Users hold a microscope objective by its outer sleeve, which also hides the working holes in the body beneath. Measure forward from the body flange on which the sleeve stands.

- Flange: 23 mm across.
- Body lands: 21.46 mm, from 0 to 3 and from 28.1 to 32.1.
- Flat on the body: 10.15 mm from the axis, from 30.1 to 32.1. Ahead of it is a 20 mm thread, over which the sleeve is slipped on.
- Front cap: 24 mm outside; its rear face, 20 to 23.2 mm across, clamps the sleeve at 32.3. The cap is only hand tight.
- Hand torque of 0.3 N m, both ways, must reach the body without relying on the clamp.
- Neighbouring objectives leave 27 mm of diameter.
- Wiped with alcohol and touched by oily fingers.
- 20,000 a year.

Torque is the difficult requirement, because a hand-tight cap cannot be trusted to hold the sleeve by friction. I leave a flat inside the mouth, 10.2 mm from the axis and 2 mm long. It clears the 20 mm thread on the way in and then faces the body's flat with 0.05 mm of play, which is about 1 degree of turn.

The part is turned from brass C360 tube with an inner lip, and the lip is milled away except for the flat. Satin chrome resists alcohol and handling. The outside is 24 mm, flush with the cap, and the bore is 21.5 mm, so the wall is 1.25 mm and the lands guide it with 0.04 mm of play. Around the flat, the mouth opens to 21.7 mm so that only the flat locates there. A groove 1.2 mm wide and 0.2 mm deep runs round the outside near the front. The outer end edges are broken.

CAD program (CadQuery, mm):

```python
"""Sleeve."""

import math
import cadquery as cq

BARREL_D = 24
EDGE = 0.2  # broken edges
CLEAR = 0.2  # between faces that must not locate
SLEEVE_L = 32.3  # from the body flange to the cap's rear face
SLEEVE_BORE = 21.5
FLAT_AT = 10.2
FLAT_L = 2
GROOVE_W, GROOVE_PITCH = 1.2, 3.5
SLEEVE_GROOVE_D = 23.6
SLEEVE_MOUTH = SLEEVE_BORE + CLEAR


def bore(d, start, end):
    return cq.Workplane("XY", origin=(0, 0, start)).circle(d / 2).extrude(end - start)


def groove(d, start, width):
    return (
        cq.Workplane("XY", origin=(0, 0, start))
        .circle(BARREL_D)
        .circle(d / 2)
        .extrude(width)
    )


flat_half = math.sqrt((SLEEVE_MOUTH / 2) ** 2 - FLAT_AT**2)
mouth = (
    cq.Workplane("XY", origin=(0, 0, SLEEVE_L - FLAT_L - CLEAR))
    .moveTo(FLAT_AT, -flat_half)
    .lineTo(FLAT_AT, flat_half)
    .threePointArc((-SLEEVE_MOUTH / 2, 0), (FLAT_AT, -flat_half))
    .close()
    .extrude(FLAT_L + CLEAR)
)

result = (
    cq.Workplane("XY")
    .circle(BARREL_D / 2)
    .extrude(SLEEVE_L)
    .faces(">Z")
    .edges()
    .chamfer(EDGE / 2)
    .cut(bore(SLEEVE_BORE, 0, SLEEVE_L - FLAT_L))
    .cut(mouth)
    .cut(groove(SLEEVE_GROOVE_D, SLEEVE_L - GROOVE_PITCH, GROOVE_W))
    .faces("<Z")
    .edges()
    .chamfer(EDGE)
)
```
